Users of a small bench drill take off the belt cover each time they change speed. One hand nut holds it, and this is that nut.

- It turns on a steel M5 stud that stands 7.5 mm above the seat.
- The seat is the floor of a round recess in the cover, 2.5 mm deep and 29 mm across at the floor. The nut must turn freely in it.
- Tightened and loosened by dusty fingers, without a tool, thousands of times.
- The stud's end must not show or scratch.
- Dry room, 8,000 a year.

Thousands of turns on a steel stud would wear a plastic thread, so the thread is in a blind brass insert and the grip is ABS moulded round it. The insert is 10.5 mm long with 9 mm of thread, enough for the 7.5 mm of stud, and its closed end hides the stud. A 2 mm wide groove round the insert fills with plastic and stops it pulling out. The insert is bought with a knurl on its 7 mm outside, above and below the groove; the plastic fills that too and keys it against turning in the grip. The program leaves the knurl off and draws the insert smooth.

The knob is 27.5 mm across, which leaves about 0.8 mm all round in the recess. It is 13 mm high, so 10.5 mm stands clear for the fingers. Twenty-four flutes give grip; they run the full height and follow the draft, so a plain two-plate tool releases them.

A solid knob this thick would sink as it cooled. I hollow it from below into a 1.5 mm sleeve round the insert, an outer wall of about 2.6 mm before the flutes, and a 2.5 mm roof.

The part in CadQuery (millimetres):

```python
"""Cover knob."""

from math import radians, tan
import cadquery as cq

KNOB_D = 27.5
KNOB_H = 13
KNOB_RIBS = 24


def slope(angle):
    return tan(radians(angle))


def turned(outline):
    """A solid of revolution about z from (diameter, z) corners."""
    points = [(0, outline[0][1]), *[(d / 2, z) for d, z in outline], (0, outline[-1][1])]
    return cq.Workplane("XZ").polyline(points).close().revolve(360, (0, 0, 0), (0, 1, 0))


INSERT = [(7, 0), (7, 3.5), (6.2, 3.5), (6.2, 5.5), (7, 5.5), (7, KNOB_H - 2.5)]

knob = (
    turned([(KNOB_D, 0), (KNOB_D - 2 * KNOB_H * slope(1.5), KNOB_H)])
    .faces(">Z")
    .edges()
    .fillet(2)
)

flute = cq.Solid.makeCone(
    1.05,
    1.25,
    KNOB_H,
    pnt=cq.Vector(KNOB_D / 2 + 0.15, 0, -0.1),
    dir=cq.Vector(-slope(1.5), 0, 1),
)
flutes = (
    cq.Workplane("XY")
    .polarArray(0, 180 / KNOB_RIBS, 360, KNOB_RIBS)
    .eachpoint(lambda loc: flute.moved(loc))
)

hollow = (
    cq.Workplane("XZ")
    .polyline([(5, 0), (KNOB_D / 2 - 2.6, 0), (KNOB_D / 2 - 2.9, KNOB_H - 2.5), (5.2, KNOB_H - 2.5)])
    .close()
    .revolve(360, (0, 0, 0), (0, 1, 0))
    .faces(">Z")
    .edges()
    .fillet(0.7)
)

result = knob.cut(flutes).cut(hollow).cut(turned(INSERT))
```
